Design the beam that carries one motor of a crop-spraying drone. Its inner end is the datum. There it seats in a slit clamp of 30.05 mm bore, 45 mm deep, with a 4 mm rivet entering from each side at 20 mm. At the other end a two-part clamp for 30 mm grips it from 325 to 375 mm, with one 4 mm rivet from above at 352 mm.

The rotor's axis stands 419 mm from the datum. It can pull up with 120 N, and tip movement under that pull should stay below 5 mm. Inside run two 3.7 mm supply leads, a thin signal pair and, in some arms, a 6 mm hose and a second pair.

The arm is outdoors in pesticide mist. The shop does not work carbon fibre. Yearly need: 1,800.

Both clamps ask for 30 mm outside, so the wall is the choice left. I take 6061-T6 tube with a 1 mm wall, sawn to 375 mm.

The worst bending is at the mouth of the inner clamp, 374 mm from the rotor: 120 x 0.374 = 45 N m. On a section modulus of 639 mm³ that is 70 MPa, about a quarter of yield. The tip rises 120 x 374³ / (3 x 69,000 x 9,590) = 3.2 mm, inside the 5 mm allowed. The 28 mm bore takes the leads and hose side by side.

The rivet holes are 4.1 mm, drilled in a jig. The inner pair lies on the tube's sides, where bending stress is lowest. The outer one goes through the top wall only, where the moment is down to 8 N m. Black anodising protects the tube from the mist.

The model, in build123d:

```python
"""Arm tube."""

from build123d import *

MOTOR_R = 650
FOLD_R = 222
FLANGE_T = 9
RIVET_X = 29
RIVET_HOLE = 4.1
TUBE_D, TUBE_WALL = 30, 1
TUBE_END = -44
TUBE_L = MOTOR_R + TUBE_END - FOLD_R - FLANGE_T
BASE_RIVET_X = -67
UP = (0, 0, 1)
AFT = (0, 1, 0)
RIGHT = (1, 0, 0)
STANDING = (Align.CENTER, Align.CENTER, Align.MIN)


def rod(at, along, d, length, mode=Mode.ADD):
    with Locations(Plane(at, z_dir=along)):
        Cylinder(d / 2, length, align=STANDING, mode=mode)


def drill(places, along, d, depth):
    with Locations(*[Plane(at, z_dir=along) for at in places]):
        Cylinder(d / 2, depth, align=STANDING, mode=Mode.SUBTRACT)


with BuildPart() as tube:
    rod((0, 0, 0), RIGHT, TUBE_D, TUBE_L)
    drill([(0, 0, 0)], RIGHT, TUBE_D - 2 * TUBE_WALL, TUBE_L)
    drill([(RIVET_X - FLANGE_T, -TUBE_D, 0)], AFT, RIVET_HOLE, 2 * TUBE_D)
    drill([(TUBE_L + BASE_RIVET_X - TUBE_END, 0, 0)], UP, RIVET_HOLE, TUBE_D)

result = tube.part
```
